We need the left side of the dark chamber, which also carries the motor that moves the stage sideways. Take y to the back from mid-chamber and z up from the chamber floor, in mm.

- Front and rear walls: inner faces at y ±186, each with a step 2 deep and 6.2 wide for this wall's end.
- Floor groove: 6.4 wide, 2 deep. The deck rests at z 58, and its lip drops 2 just inside this wall. M3 screws enter 6 deep from floor and deck, at y −164, 10, 164.
- Motor, outside: axis y 164, z 25; 22 boss; M3 threads on a 31 square. It pushes with up to 2π × 90 N mm / 8 mm = 71 N.
- M8 × 1 home sensor: y 18, z 36.5. The stage's steel flag strikes the inner face here.
- M12 cable gland: y 120, z 10.
- Two 45 g valves, outside: M3 screws at y −104, −86, −70, −52, z 49.

Keep it light-tight. 200 a year.

This wall is a flat bar with holes, so I saw 6 × 60 mm 6061-T6 to length, mill the holes and anodise it black. At 375.6 mm it enters the steps of the front and rear walls by 1.8 mm at each end. With its foot in the floor's groove and the deck's lip behind its top edge, no joint is a straight path for light.

The motor's boss sits in a 22.1 mm bore, which centres the screw, with four 3.4 mm holes around it. One pair of edge screws stands directly above and below. If a strip as wide as the motor took the whole push across the 60 mm height, about 20 mm of metal would remain beside the bore. The stress there is 6 × (71 × 60 / 4) / (20 × 6²) = 9 MPa, so 6 mm is ample.

Gland, sensor and valve screws go into threads through the wall, which they fill. The sensor can be set just behind the inner face, so the flag hits the wall and not the sensor. The edge threads are 7 mm deep for 6 mm of screw.

The part in build123d (millimetres):

```python
"""Left wall. Its x is the brief's y, the chamber floor is at z = 60, and the outer face lies on y = 0."""

from build123d import *

SKIRT = 54
PLATE_T = 6
LAP = 2
WALL_H = 60
Y0 = -186
Y1 = 186
FLOOR = SKIRT + PLATE_T
WALL_Z = FLOOR - LAP
WALL_TOP = WALL_Z + WALL_H
SIDE_HOLES = (-164, 10, 164)
GLAND_AT = (120, 70)
GLAND_D = 12
HOME_Y = 18
HOME_Z = 96.5
RAIL_H = 13
SLIDE_T = 5
SLIDE_Z = FLOOR + RAIL_H
SLIDE_TOP = SLIDE_Z + SLIDE_T
MOTOR_PITCH = 31
PILOT = 22.1
BLOCK = (36, 10, 14)
X_SCREW_Y = 164
X_SCREW_Z = SLIDE_TOP + BLOCK[2] / 2
VALVE_Y = (-95, -61)
VALVE_PITCH, VALVE_SCREW_Z = 18, 109
VALVE_SCREWS = [(y + side * VALVE_PITCH / 2, VALVE_SCREW_Z) for y in VALVE_Y for side in (-1, 1)]
HIGH = (Align.CENTER, Align.CENTER, Align.MAX)
PITCH = {2.5: 0.45, 3: 0.5, 4: 0.7, 5: 0.8, 6: 1, 8: 1, 12: 1.5}
CUT = Mode.SUBTRACT
Z = Vector(0, 0, 1)


def facing(x, y, z, way, across=None):
    return Plane(origin=(x, y, z), x_dir=across, z_dir=way).location


def square(pitch, x=0, y=0):
    return [(x + u * pitch / 2, y + v * pitch / 2) for u in (-1, 1) for v in (-1, 1)]


def block(x, y, z, mode=Mode.ADD):
    with Locations((sum(x) / 2, sum(y) / 2, sum(z) / 2)):
        Box(abs(x[1] - x[0]), abs(y[1] - y[0]), abs(z[1] - z[0]), mode=mode)


def bore(d, depth):
    Cylinder(d / 2, depth, align=HIGH, mode=CUT)


def tapped(d, depth):
    """A blind thread over its deeper core hole."""
    bore(d, depth)
    bore(d - PITCH[d], depth + 2 * PITCH[d])


def wall(ends, holes, lapped):
    """A wall along x, with its faces on y = 0 and y = -PLATE_T."""
    with BuildPart() as bar:
        block(ends, (-PLATE_T, 0), (WALL_Z, WALL_TOP))
        for x in lapped:
            block(x, (-LAP, 0), (WALL_Z, WALL_TOP), CUT)
        with Locations(*[facing(x, -PLATE_T / 2, z, way) for x in holes for z, way in ((WALL_TOP, Z), (WALL_Z, -Z))]):
            tapped(3, 7)
    return bar.part


def make_right_wall():
    return wall((Y0 - LAP + 0.2, Y1 + LAP - 0.2), SIDE_HOLES, [])


with BuildPart() as left:
    add(make_right_wall())
    with BuildSketch(Plane.XZ):
        for places, d in (([(X_SCREW_Y, X_SCREW_Z)], PILOT), (square(MOTOR_PITCH, X_SCREW_Y, X_SCREW_Z), 3.4), ([GLAND_AT], GLAND_D), ([(HOME_Y, HOME_Z)], 8), (VALVE_SCREWS, 3)):
            with Locations(*places):
                Circle(d / 2)
    extrude(amount=PLATE_T, mode=CUT)

result = left.part
```
